Design the lower cover for the right side of an enclosed machine. Heights are from the floor, depths from the middle of the opening.

- Two posts of a welded frame stand 1,120 mm apart; the opening may be a few millimetres out.
- Each post has M5 threads in the face that looks into the opening, at heights 290 and 400, 15 mm in from the post's outer face.
- Two rails run between the posts, at heights 170 to 250 and 528 to 608, set back 2 mm from the posts' outer faces.
- The cover above starts at height 492. The lower edge may be anywhere from 120 to 170.
- A cabinet is hung against the outside. Its cable grommet, with a lip of 108 mm that stands 2 mm proud toward the machine, is 320 mm behind the middle at height 380.
- Copper dust inside; people lean on it. 20 a year.

The rails are set back 2 mm, so a 2 mm sheet lies on the lower one and ends flush with the posts; it stops 38 mm short of the upper one. DC01 bends cleanly and takes powder coat; the blank is laser-cut and folded on the brake.

The screws enter the posts sideways, so each end has a 26 mm flange. The flanges run from height 260 to 480, which keeps them clear of both rails. The face itself runs from 160 to 490 and leaves a 2 mm seam under the cover above.

A plain upper edge is too weak to lean on: it is 240 mm above the lower rail, with nothing behind it from post to post, and 100 N at its middle bends it in by up to about 20 mm. So this edge has a fold 40 mm deep toward the machine, over the face's full 1,104 mm; 250 N then bend it by about 2 mm. The fold passes 38 mm under the upper rail.

Over the flanges the wall is 1,114 mm wide. The 3 mm left at each post is filled with shims peeled to suit the real opening. Slots of 6 x 12 mm, long in height, take up errors in the threads.

The cable hole is 120 mm, so the grommet's lip lies inside it with 6 mm all round. The cut outer edges of face and fold get a 0.3 mm chamfer before coating, because hands meet them.

The part in CadQuery (millimetres):

```python
"""Right lower wall."""

import cadquery as cq

depth = 1280
sheet, bend_r, flange = 2, 2, 26
edge_break = 0.3  # on both faces of the covers' cut edges, before they are coated
post_w = 120
post_d = 80
between_posts = depth - 2 * post_d
fit_gap = 3
fit_slot = (6, 12)
skirt_z, seam_z, seam = 160, 491, 2
wall_screw_x = 45
low_wall_screw_z = (290, 400)
low_flange_z = (260, 480)
top_fold = 40  # stiffens the upper edge, which has no rail behind it
low_entry = (960, 380)
entry_d = (100, 80)

half = between_posts / 2 - fit_gap
top = seam_z - seam / 2
outer_r = bend_r + sheet

# The wall with its top fold
wall = (
    cq.Workplane("XZ")
    .moveTo(0, skirt_z)
    .lineTo(0, top - outer_r)
    .tangentArcPoint((-outer_r, outer_r))
    .lineTo(-top_fold, top)
    .lineTo(-top_fold, top - sheet)
    .lineTo(-outer_r, top - sheet)
    .tangentArcPoint((bend_r, -bend_r))
    .lineTo(-sheet, skirt_z)
    .close()
    .extrude(half - sheet - bend_r - 1, both=True)
)

# Chamfer the cut edges on both faces of the sheet
wall = (
    wall.edges("(not |Y) or <Z or <X")
    .filter(lambda edge: abs(edge.Length() - sheet) > 1e-3)
    .chamfer(edge_break)
)

# The flanges at both ends, bent from the wall
flanges = (
    cq.Workplane("XY", origin=(0, 0, low_flange_z[0]))
    .moveTo(-flange, -half)
    .lineTo(-outer_r, -half)
    .tangentArcPoint((outer_r, outer_r))
    .lineTo(0, half - outer_r)
    .tangentArcPoint((-outer_r, outer_r))
    .lineTo(-flange, half)
    .lineTo(-flange, half - sheet)
    .lineTo(-outer_r, half - sheet)
    .tangentArcPoint((bend_r, -bend_r))
    .lineTo(-sheet, -half + outer_r)
    .tangentArcPoint((-bend_r, -bend_r))
    .lineTo(-flange, -half + sheet)
    .close()
    .extrude(low_flange_z[1] - low_flange_z[0])
)

# Screw slots through both flanges
slots = (
    cq.Workplane("XZ")
    .pushPoints([(wall_screw_x - post_w / 2, high) for high in low_wall_screw_z])
    .box(fit_slot[0], fit_slot[1], between_posts)
    .edges("|Y")
    .fillet(2.9)
)

# Entry hole
entry = (
    cq.Workplane("YZ")
    .center(low_entry[0] - depth / 2, low_entry[1])
    .circle((entry_d[0] + 20) / 2)
    .extrude(-sheet)
)

result = wall.union(flanges).cut(slots).cut(entry)
```
